- Shows the ratings of a door's gearmotor: voltage, current, power, speed, torque, ratio, oil and protection class. A dealer must be able to read it years later.
- Place: on the motor's round body, 85 mm across and 142 mm long, painted.
- Datum: the body's front end, and the middle of the terminal box as 0°.
- Taken already: the box's gasket, up to 40.5° round and from 80 mm to the rear; a warning label, up to 38° round.
- It should face the pulley's side, at 90°, which stays in view once the drive is mounted.
- Surface up to 100 °C; cleaning agents and splashes.
- 1,500 a year.

The text is long and the surface is round, so the plate has to be large and bend easily. Metallised PET film, self-adhesive and 0.2 mm thick, lies on an 85 mm body without springing off and stands 100 °C. It needs no holes in the motor's sealed wall, as rivets would.

It is 89.5 mm long and covers 67° of the body, which is 42.5 x 1.17 = 50 mm of arc. It starts 1.5 mm from the front end and 42° from the box's middle, so it clears the box's gasket by 1.5° and the warning label by 4°. From there it reaches to 109°, across the side that stays in view.

The film is die cut, with corners rounded to 1 mm; sharp corners lift first when the body is wiped.

The model, in OpenSCAD:

```openscad
/*
Rating plate, bent as it lies on the motor's body.

The body's axis is x; x = 0 is the middle of the plate's length, and +z runs through the middle of its arc.
RATING_PLATE holds start, length, first angle, arc and corner radius. The start counts from the gearmotor's output axis, 56 mm before the body's front end; start and first angle place the plate and aren't used here.
*/

$fn = 360;

MOTOR_D = 85;
RATING_PLATE = [57.5, 89.5, 42, 67, 1];
LABEL_T = 0.2;
eps = 0.01;

// A strip that lies on the motor tube, along x, about +z.
module wrapped(length, arc, thickness) {
    rotate([0, -90, 0])
        rotate([0, 0, -arc / 2])
            rotate_extrude(angle = arc)
                translate([MOTOR_D / 2, -length / 2])
                    square([thickness, length]);
}

// What rounding takes off the strip's corner at +x, +y.
module corner(length, arc, thickness, r) {
    rotate([-arc / 2, 0, 0])
        translate([length / 2 - r, -r, MOTOR_D / 2 - 1])
            linear_extrude(thickness + 2)
                difference() {
                    square(r + eps);
                    circle(r);
                }
}

label = RATING_PLATE;

difference() {
    wrapped(label[1], label[3], LABEL_T);
    for (x = [0, 1], y = [0, 1])
        mirror([x, 0, 0])
            mirror([0, y, 0])
                corner(label[1], label[3], LABEL_T, label[4]);
}
```
